The engine of an unmanned helicopter is cooled by a fan behind a sheet-metal wall. Fresh air must reach the fan from a scoop under the nose, without mixing with warm air from the engine bay.

- Datum: the wall's front face and the centre of its 155 mm round opening.
- Fastening points in the wall: four M4 threads, 82 mm to each side and 70 mm above and below the centre. Screws go in from the front.
- Scoop: its socket slips over the duct's far end and is glued there. Inside it measures 141.5 mm across by 121.5 mm high, with 41.75 mm corners. It starts 133 mm ahead of the wall, in line with the opening.
- Side frames leave 208 mm of width.
- Free passage: at least 140 cm² everywhere.
- Fresh air only, up to 45 °C; constant vibration.
- Ten a year.

The duct has to change from nearly round to a rounded rectangle in 133 mm. In sheet metal that means many bends and a seam, and a mould would never pay at ten a year. So it is sintered in PA12 in one piece, standing on its flange.

The passage starts 155 mm wide with 75 mm corners and narrows evenly to 138 × 118 mm. That smallest section is 149 cm², above the 140 asked for. The last 12 mm run straight, as a seat for the scoop's socket; with a 1.6 mm wall, 0.15 mm is left all round for glue.

The flange measures 184 × 160 mm and is 3 mm thick, since the screws press on it and the engine shakes it. Its four 4.5 mm holes lie outside the round passage, in the corners, where a driver can reach them from the front.

The part in CadQuery (millimetres):

```python
"""Air duct. Leads outside air from the scoop to the fan. From the centre of the wall's opening, on its front face, z runs forward and y down."""

import cadquery as cq

FRAME_WEB = (190, 155, 55)
DUCT_BOLTS, DUCT_FLANGE_T = [(x, y) for x in (-70, 70) for y in (-82, 82)], 3
DUCT_L, DUCT_LAP, DUCT_WALL, DUCT_JOINT = 145, 12, 1.6, (138, 118, 40)
CLEAR = {3: 3.4, 4: 4.5, 5: 5.5, 6: 6.6, 8: 9, 10: 11}


def duct_form(stations, out):
    """Each station: its distance from the flange, and the passage's width, height and corner radius."""
    sections = [
        cq.Sketch()
        .rect(width + 2 * out, height + 2 * out)
        .vertices()
        .fillet(r + out)
        .reset()
        .moved(cq.Location(cq.Vector(0, 0, ahead)))
        for ahead, width, height, r in stations
    ]
    return cq.Workplane("XY").placeSketch(*sections).loft(ruled=True)


stations = [(0, FRAME_WEB[1], FRAME_WEB[1], 75), (DUCT_L - DUCT_LAP, *DUCT_JOINT), (DUCT_L, *DUCT_JOINT)]
flange = (
    cq.Workplane("XY")
    .box(184, 160, DUCT_FLANGE_T, centered=(True, True, False))
    .edges("|Z")
    .fillet(12)
    .faces(">Z")
    .workplane(origin=(0, 0, DUCT_FLANGE_T))
    .pushPoints([(across, -up) for up, across in DUCT_BOLTS])
    .hole(CLEAR[4])
)
duct = flange.union(duct_form(stations, DUCT_WALL)).cut(duct_form(stations, 0))

result = duct
```
